Two posts on a robot's rear wall hold a mast with a laser scanner. One drawing should serve left and right. Heights are from the ground, in mm.

- Wall: flat. M6 screws come out of it at 272, 308 and 344 on the post's centreline.
- A cross bar, 40 square, butts against the post's inner side at 762. It has an M8 thread in the middle of its end, 20 deep.
- Above that bar, a 40 square upper post stands against the same side, up to the mast head. Plates across front and back join the two, with M6 screws on the post's centreline at 794 and 871.
- In a hard stop the mast pushes each post forward with 24 N, 560 above the middle wall screw.
- Positions should be adjustable at assembly. Damp greenhouse air.
- 20 a year.

Seven M6 fixings on two faces, all adjustable, call for a slotted profile: 40 mm square, slot 8, in 6063-T6. Nuts slide to wherever the screws come, so the post needs no threads of its own. At 20 a year it is sawn from stock lengths.

It runs from 255 to 890 mm, 635 long. The lowest wall screw is then 17 mm from the end, enough for a slot nut 22 mm long. The 13 N m of a hard stop pull on wall screws 72 mm apart with under 190 N.

The only machining is for the cross bar: a 9 mm hole right through at 762, opened to 14 mm from the outer side down to the slot's floor. The head of an M8 screw sits there, out of the way, with 27.8 mm of post under it. Turned about its length, the same piece fits the other side.

The part in FreeCAD (millimetres):

```python
"""Lower post."""

import FreeCAD as App
import Part
from FreeCAD import Vector

MAST_PROFILE = {"side": 40, "lip": 4.5, "deep": 12.2, "wide": 20}  # slot 8
SLOT = 8.2
PROFILE_CORE = 6.8
LOWER_POST = (255, 890)
CROSS_BAR_Z = 762
CLEARANCE = {2: 2.4, 3: 3.4, 4: 4.5, 5: 5.5, 6: 6.6, 8: 9}
COUNTERBORE = {3: 6, 6: 11, 8: 14}
X = Vector(1, 0, 0)
Z = Vector(0, 0, 1)


def profile_bar(profile, start, end):
    """A length of square T-slot profile along z, with a core for M8."""
    side = profile["side"]
    half, lip, floor, wide = side / 2, side / 2 - profile["lip"], side / 2 - profile["deep"], profile["wide"] / 2
    length = end - start
    flank = [(half + 1, SLOT / 2), (lip, SLOT / 2), (lip, wide), (lip - 2.5, wide), (floor, wide - (lip - 2.5 - floor))]

    bar = Part.makeBox(side, side, length, Vector(-half, -half, start))
    corners = [e for e in bar.Edges if e.BoundBox.ZLength > length / 2]
    bar = bar.makeFillet(side / 10, corners)

    points = [Vector(x, y, start) for x, y in flank + [(x, -y) for x, y in flank[::-1]]]
    slot = Part.Face(Part.makePolygon(points + points[:1])).extrude(Z * length)
    cuts = [slot.rotated(Vector(0, 0, 0), Z, angle) for angle in (0, 90, 180, 270)]
    cuts.append(Part.makeCylinder(PROFILE_CORE / 2, length, Vector(0, 0, start)))
    for x in (-(half - 5), half - 5):
        for y in (-(half - 5), half - 5):
            cuts.append(Part.makeCylinder(2.5, length, Vector(x, y, start)))
    return bar.cut(cuts)


def counterbored(profile, d, z):
    """A screw's hole through the profile along x, with its head on the slot's floor at +x."""
    top = Vector(profile["side"] / 2, 0, z)
    hole = Part.makeCylinder(CLEARANCE[d] / 2, profile["side"], top, -X)
    head = Part.makeCylinder(COUNTERBORE[d] / 2, profile["deep"], top, -X)
    return hole.fuse(head)


post = profile_bar(MAST_PROFILE, *LOWER_POST)
result = post.cut(counterbored(MAST_PROFILE, 8, CROSS_BAR_Z)).removeSplitter()
Part.show(result)
```
